This is the backbone of a SCARA forearm: it joins the elbow to a lifting spindle and carries the drives. 120 a year, at low cost.

Datum: elbow axis x = 0, underside z = 0.
- Elbow reducer below: pilot 59 mm, 2 deep, twelve M3 on 52 mm.
- Elbow motor's adapter at z = 10: spigot 42.5 mm, four M4 on 70 mm.
- Spindle at x = 280: bearing 56 mm across and 15 high, its flange 72 mm on top, four M4 on 64 mm.
- Roll motor plate at x = 71, z = 28. Lift motor plate (x = 124), shaft holder (x = 186) and upper spindle seat (x = 214 to 241) at z = 62. All use M4 threads near y = ±37, closing to ±34 at x = 241.
- The holder's shaft reaches down to z = 6.5, with a belt 59 mm wide round its pulley.
- Upper spindle seat also on two 4 mm dowels at x = 223, y = ±35.5.
- Cover on a rim at z = 28: four M3, at x = -22.3, y = ±34 and x = 272.5, y = ±39.6.
- User panel: its leg in a rear notch 27 mm wide, on two M3 at x = -36, y = ±7, z = 20; its stay on two M4 at x = 23.5 and 35.5, y = 44, z = 28.
- Four M4 earth screws at x = 41, y = -20 to -47, z = 28.
- Circuit board: two M3 posts at x = 158, y = ±37, z = 62.
- Elbow stop below at x = 137: four M5 on 22 x 82 mm, 11 kN sideways.
- Payload 6 kg at the spindle.

Seats at several heights over 280 mm would mean milling away most of a 7.6 kg block. I cast the frame in A356 and mill the underside, rim, wall tops, seats and a rear notch.

The body is a shallow tray, 370 x 123 x 28 mm. Its floor is 5 mm thick under the shaft's pulley, which leaves 1.5 mm below the shaft, and the tray's 63 mm width leaves 2 mm beside the belt. The floor is 10 mm under the elbow motor. The nose is cast 18 mm thick, and milling the flange seat leaves the 15 mm that the bearing needs.

Two walls, 8 mm thick at the top, rise beside the tray to z = 62. One milling pass over both puts lift motor, shaft holder and upper seat at one height. They turn inward by 4.5° from x = 204 to follow the screw rows.

The stop's threads lie in the thick rims outside the tray, not in its thin floor. All cast walls have draft.

CAD program (CadQuery, mm):

```python
"""Forearm frame."""

import math
import cadquery as cq

UP, DOWN = (0, 0, 1), (0, 0, -1)
AHEAD = (1, 0, 0)
PITCH = {3: 0.5, 4: 0.7, 5: 0.8}
TAP_DRILL = {3: 2.5, 4: 3.3, 5: 4.2}
CLEAR = {3: 3.4, 4: 4.5}
LEAD_IN = 0.5
PRESSED = -0.02


def polar(r, angle):
    return r * math.cos(math.radians(angle)), r * math.sin(math.radians(angle))


def ring_of(pcd, count, z, start=0, x=0):
    return [(x + px, py, z) for px, py in (polar(pcd / 2, start + k * 360 / count) for k in range(count))]


def grid(xs, ys, zs):
    return [(x, y, z) for z in zs for y in ys for x in xs]


def both(half, middle=0):
    return middle - half, middle + half


BIG_PCD = 70
J2_GEAR_PCD, J2_GEAR_D = 52, 59  # size 17 gear set
GEAR_PILOT = 2
GEAR_SCREWS = 12
DRAFT_ANGLE = 1.05
DRAFT, POCKET_DRAFT = math.tan(math.radians(DRAFT_ANGLE)), math.tan(math.radians(1.6))
MOTOR_WAY = 62
MOTOR_WAY_R = 8.5
EARTH_PITCH = 9
FORE_L = 280
J2_STRIKER_X = 137
J2_STRIKER_SCREWS = (22, 82)
FORE_RIM = [(-42.5, 24), (-30, 37), (-14, 47), (5, 54.5), (30, 59.5), (58, 61.3), (89, 60.5), (130, 58.3), (178, 55.2), (240, 50.6), (280, 46.5), (303.5, 40), (320.5, 23.3), (327, 0)]
FRAME_H, FRAME_FLOOR, FRAME_MOTOR_FLOOR, FRAME_NOSE_FLOOR = 28, 5, 10, 18
TRAY_X, TRAY_W, TRAY_R = (52, 245), 63, 8
WALL_X, WALL_Y, WALL_T, WALL_TOP = (102, 248), 37, 8, 62
WALL_BEND_X, WALL_TURN = 204, 4.5  # ahead of here the walls and the nut seat follow the cover inward, 4 mm from it
NOTCH_X, NOTCH_W = -36, 27
J2_SPIGOT_D = 42.5
COVER_SEAMS = (6, 8)  # the points, by number, at which the splines of the outline meet
COVER_SCREWS = grid([-22.3], both(34), [FRAME_H]) + grid([272.5], both(39.6), [FRAME_H])
PANEL_LEG_SCREWS = grid([NOTCH_X], both(7), [20])
STAY_SCREW_X = (23.5, 35.5)
STAY_FOOT_Y = 44
BELT_PITCH = 3
WHEEL_TEETH = 60


def pitch_r(teeth):
    return teeth * BELT_PITCH / (2 * math.pi)


def belt_span(pinion, teeth):
    """The centre distance of a belt from a 60-tooth wheel to a pinion behind it."""
    span, step = teeth * BELT_PITCH / 2, pitch_r(WHEEL_TEETH - pinion)
    for _ in range(30):
        lean = math.asin(step / span)
        span = (teeth * BELT_PITCH - math.pi * pitch_r(WHEEL_TEETH + pinion) - 2 * lean * step) / (2 * math.cos(lean))
    return span


J3_MOTOR_X = FORE_L - belt_span(40, 154)
COUNTER_X = FORE_L - belt_span(20, 104)
J4_MOTOR_X = COUNTER_X - belt_span(16, 116)
MOTOR_PLATE_SCREWS = 26
HOLDER_SCREWS = 18
NUT_RING_D = 56
NUT_RING_H = 15
NUT_FLANGE_D = 72
NUT_PCD = 64
BOARD_X = 158


def wall_y(x):
    return round(WALL_Y - max(x - WALL_BEND_X, 0) * math.tan(math.radians(WALL_TURN)), 1)


def on_walls(*xs):
    return [(x, y, WALL_TOP) for x in xs for y in both(wall_y(x))]


def holes(kind, d, depth, at, way=DOWN, through=False):
    """A pattern of like holes. kind: drill, ream, tap, sink (flat floor) or seat (bored, with a lead-in)."""
    wall = [(d + 2 * LEAD_IN, 0), (d, LEAD_IN), (d, depth)] if kind == "seat" else [(d, 0), (d, depth)]
    if not through and kind == "tap":
        wall += [(TAP_DRILL[d], depth), (TAP_DRILL[d], depth + 2 * PITCH[d])]
    if not through and kind == "ream":
        wall += [(d - 0.2, depth), (d - 0.2, depth + 1)]
    point = 0 if through or kind in ("sink", "seat") else 0.18 * wall[-1][0]
    profile = [(0, 0), *wall, (0, wall[-1][1] + point)]
    hole = (
        cq.Workplane("XZ")
        .polyline([(w / 2, z) for w, z in profile])
        .close()
        .revolve(360, (0, 0, 0), (0, 1, 0))
        .val()
    )
    return cq.Compound.makeCompound([hole.moved(cq.Location(cq.Plane(p, normal=way))) for p in at])


def pocket(xs, width, floor, r, edge_r):
    """A rounded block that grows by the slope on each side up to the frame's top; edge_r rounds its small end."""
    sections = [
        cq.Sketch()
        .rect(xs[1] - xs[0] + 2 * more, width + 2 * more)
        .vertices()
        .fillet(r + more)
        .reset()
        .moved(cq.Location((sum(xs) / 2, 0, z)))
        for z, more in ((floor, 0), (FRAME_H, POCKET_DRAFT * (FRAME_H - floor)))
    ]
    return cq.Workplane("XY").placeSketch(*sections).loft(ruled=True).faces("<Z").edges().fillet(edge_r)


def mirrored(half):
    return [*half, *[(x, -y) for x, y in half[::-1] if y]]


def directions(spots):
    """The unit tangents of the spline through the points, at each of them."""
    at = [0.0]
    for a, b in zip(spots, spots[1:]):
        at.append(at[-1] + (b - a).Length)
    curve = cq.Edge.makeSpline(spots, parameters=at)
    return [curve.tangentAt(u, mode="parameter") for u in at]


def moved_in(points, inset):
    """The points of one of the forearm's outlines, moved inward."""
    ways = directions([cq.Vector(x, y, 0) for x, y in mirrored(points)])
    inner = [(x + way.y * inset, y and y - way.x * inset) for (x, y), way in zip(points, ways)]
    return [(points[0][0] + 0.8 * inset, points[0][1] - 0.55 * inset), *inner[1:]]


def belt_line(points, z):
    """A closed line round the forearm through one half's points, flat across the rear."""
    spots = [cq.Vector(x, y, z) for x, y in mirrored(points)]
    ways, last = directions(spots), len(spots) - 1
    ends = [0, *COVER_SEAMS, *[last - k for k in COVER_SEAMS[::-1]], last]
    edges = [cq.Edge.makeSpline(spots[a:b + 1], tangents=[ways[a], ways[b]]) for a, b in zip(ends, ends[1:])]
    return cq.Wire.assembleEdges([*edges, cq.Edge.makeLine(spots[-1], spots[0])])


def wall_section(z):
    """One of the two walls that carry the J3 motor, the countershaft and the nut seat, at a height."""
    grow = DRAFT * (WALL_TOP - z)
    xs = WALL_X[0] - grow, WALL_BEND_X, WALL_X[1] + grow
    ys = WALL_Y, WALL_Y, wall_y(WALL_X[1])
    inner, outer = ([(x, y + off) for x, y in zip(xs, ys)] for off in both(WALL_T / 2 + grow))
    return (
        cq.Sketch()
        .polygon([*inner, *outer[::-1], inner[0]])
        .vertices("<X or >X")
        .fillet(3 + grow)
        .reset()
        .moved(cq.Location((0, 0, z)))
    )


wall = (
    cq.Workplane("XY")
    .placeSketch(wall_section(FRAME_FLOOR - 1), wall_section(WALL_TOP))
    .loft(ruled=True)
)

motor_way = (
    cq.Workplane("XY", origin=(0, 0, FRAME_MOTOR_FLOOR))
    .rect(MOTOR_WAY, MOTOR_WAY)
    .extrude(FRAME_H)
    .edges("|Z")
    .fillet(MOTOR_WAY_R)
)

notch = (
    cq.Workplane("XY")
    .box(-NOTCH_X, NOTCH_W, FRAME_H, centered=(False, True, False))
    .translate((2 * NOTCH_X, 0, 0))
)

# The forearm frame before its seats and holes are cut
casting = (
    cq.Workplane(obj=cq.Solid.makeLoft([belt_line(moved_in(FORE_RIM, POCKET_DRAFT * z), z) for z in (0, FRAME_H)], True))
    .cut(pocket(TRAY_X, TRAY_W, FRAME_FLOOR, TRAY_R, 3))
    .cut(pocket((TRAY_X[1] - 45, FORE_L + TRAY_W / 2), TRAY_W, FRAME_NOSE_FLOOR, TRAY_W / 2 - 1, 2))
    .union(wall)
    .union(wall.mirror("XZ"))
)

frame = (
    casting
    .cut(motor_way)
    .cut(notch)
    # reducer pilot and adapter spigot
    .cut(holes("seat", J2_GEAR_D, GEAR_PILOT, [(0, 0, 0)], UP))
    .cut(holes("seat", J2_SPIGOT_D, FRAME_MOTOR_FLOOR - GEAR_PILOT, [(0, 0, GEAR_PILOT)], UP, True))
    # spline nut flange and spline nut
    .cut(holes("sink", NUT_FLANGE_D + 1, FRAME_H - NUT_RING_H, [(FORE_L, 0, FRAME_H)]))
    .cut(holes("seat", NUT_RING_D, NUT_RING_H, [(FORE_L, 0, NUT_RING_H)], through=True))
    # reducer screws and their heads
    .cut(holes("drill", CLEAR[3], FRAME_MOTOR_FLOOR - GEAR_PILOT, ring_of(J2_GEAR_PCD, GEAR_SCREWS, FRAME_MOTOR_FLOOR), through=True))
    .cut(holes("sink", 6, 3.5, ring_of(J2_GEAR_PCD, GEAR_SCREWS, FRAME_MOTOR_FLOOR)))
    # elbow motor
    .cut(holes("tap", 4, FRAME_MOTOR_FLOOR, ring_of(BIG_PCD, 4, FRAME_MOTOR_FLOOR, 45), through=True))
    # flange screws
    .cut(holes("drill", CLEAR[4], NUT_RING_H, ring_of(NUT_PCD, 4, 0, 45, FORE_L), UP, True))
    # striker
    .cut(holes("tap", 5, 13, grid(both(J2_STRIKER_SCREWS[0] / 2, J2_STRIKER_X), both(J2_STRIKER_SCREWS[1] / 2), [0]), UP))
    # roll motor plate
    .cut(holes("tap", 4, 10, grid(both(MOTOR_PLATE_SCREWS / 2, J4_MOTOR_X), both(WALL_Y), [FRAME_H])))
    # panel stay
    .cut(holes("tap", 4, 10, grid(STAY_SCREW_X, [STAY_FOOT_Y], [FRAME_H])))
    # earth screws
    .cut(holes("tap", 4, 10, grid([41], [-20 - k * EARTH_PITCH for k in range(4)], [FRAME_H])))
    # cover
    .cut(holes("tap", 3, 8, COVER_SCREWS))
    # lift motor plate
    .cut(holes("tap", 4, 10, grid(both(MOTOR_PLATE_SCREWS / 2, J3_MOTOR_X), both(WALL_Y), [WALL_TOP])))
    # countershaft holder
    .cut(holes("tap", 4, 12, grid(both(HOLDER_SCREWS / 2, COUNTER_X), both(WALL_Y), [WALL_TOP])))
    # nut seat and its dowels
    .cut(holes("tap", 4, 12, on_walls(214, 241)))
    .cut(holes("ream", 4 + PRESSED, 8, on_walls(223)))
    # board posts
    .cut(holes("tap", 3, 8, grid([BOARD_X], both(WALL_Y), [WALL_TOP])))
    # panel leg
    .cut(holes("tap", 3, -NOTCH_X - MOTOR_WAY / 2, PANEL_LEG_SCREWS, AHEAD, True))
)

result = frame
```
